- Joins a vacuum lift tube to the valve head that hangs below it. Datum: the head's top face, on its axis.
- Head: 128 mm round, cut by flats 46 mm to front and back, with an 80 mm H8 bore. Parts inside move up to 19 mm below the datum. Four M5 threads can go anywhere in its top face.
- Tube: a rubber cuff of 130 mm bore, 45 mm long, held by a 28 mm band clamp.
- Air flows through, and a 6 mm pilot tube passes too. The head's own throat is 38 mm.
- Vacuum to 400 mbar; no leak from the room.
- Loads: 480 N of hanging weight; 200 N on a handle 230 mm to the side.
- 60 a year.

Nearly every surface is round, so it is turned from 6061-T6, drilled and anodised.

A pilot 10 mm deep centres it in the head and stays clear of the moving parts. Its groove takes a 76 × 2 O-ring, squeezed by about 0.35 mm. The upper spigot is 130 mm across, with a bead of 132 near its mouth that the clamp keeps the cuff behind. A 142 mm flange backs the cuff's end.

The spigot is bored to 118 mm, down to a floor 8 mm thick, which puts the four M5 screws inside the tube. They lie 47 mm to the sides and 22 mm to front and back, well inside the head's flats and wide apart along the handles. A 46 N m push then adds only about 200 N to each of two screws. Their holes lie outside the O-ring, so each needs a sealing washer.

The 68 mm passage has three times the throat's area.

CAD program (CadQuery, mm):

```python
"""Tube adaptor."""

import cadquery as cq


def corners(x, y):
    return [(x, y), (-x, y), (-x, -y), (x, -y)]


CLEAR = {4: 4.5, 5: 5.5, 6: 6.6, 8: 9, 10: 11, 12: 13.5, 16: 17.5}
RUN = 0.06
CAP_D = 142
TUBE_BORE = 130
CUFF_L = 45
BEAD_D = 132
SPIGOT_BORE = 118
CHAMBER = 80
ADAPTOR_FLANGE, ADAPTOR_FLOOR, ADAPTOR_PILOT, ADAPTOR_BORE = 16, 8, 10, 68
ADAPTOR_SCREWS = corners(47, 22)
ADAPTOR_GROOVE = (CHAMBER - 3.3, -6.5, 2.65)


def groove(d, root, z, width):
    """A square groove in a diameter, going up."""
    return [(d, z), (root, z), (root, z + width), (d, z + width)]


def beaded_spigot(root, way):
    """The spigot that a cuff of the lift tube is clamped on, from its root to its mouth."""
    end = root + way * CUFF_L
    return [(TUBE_BORE, root), (TUBE_BORE, end - way * 8), (BEAD_D, end - way * 5), (BEAD_D, end - way * 3), (TUBE_BORE - 2, end), (SPIGOT_BORE, end, 1)]


ADAPTOR_OUTLINE = [(ADAPTOR_BORE, -ADAPTOR_PILOT, 1), (CHAMBER - RUN, -ADAPTOR_PILOT, 1), *groove(CHAMBER - RUN, *ADAPTOR_GROOVE), (CHAMBER - RUN, 0),
                   (CAP_D, 0, 4), (CAP_D, ADAPTOR_FLANGE), *beaded_spigot(ADAPTOR_FLANGE, 1), (SPIGOT_BORE, ADAPTOR_FLOOR), (ADAPTOR_BORE, ADAPTOR_FLOOR, 1)]


def outline(points):
    """The corners of a polygon through (x, y), each corner with a chamfer if one follows."""
    drawn = []
    for i, (x, y, *edge) in enumerate(points):
        corner = cq.Vector(x, y)
        if edge:
            for beside in (points[i - 1], points[(i + 1) % len(points)]):
                along = (cq.Vector(*beside[:2]) - corner).normalized()
                drawn.append(corner + along * edge[0])
        else:
            drawn.append(corner)
    return drawn


def half_section(points):
    """The half section of a turned piece about z."""
    return cq.Workplane("XZ").polyline(outline([(d / 2, *rest) for d, *rest in points])).close()


def make_tube_adaptor():
    adaptor = half_section(ADAPTOR_OUTLINE).revolve(360, (0, 0), (0, 1))
    screws = (
        cq.Workplane("XY", origin=(0, 0, ADAPTOR_FLOOR))
        .pushPoints(ADAPTOR_SCREWS)
        .circle(CLEAR[5] / 2)
        .extrude(-ADAPTOR_FLOOR)
    )
    return adaptor.cut(screws)


result = make_tube_adaptor()
```
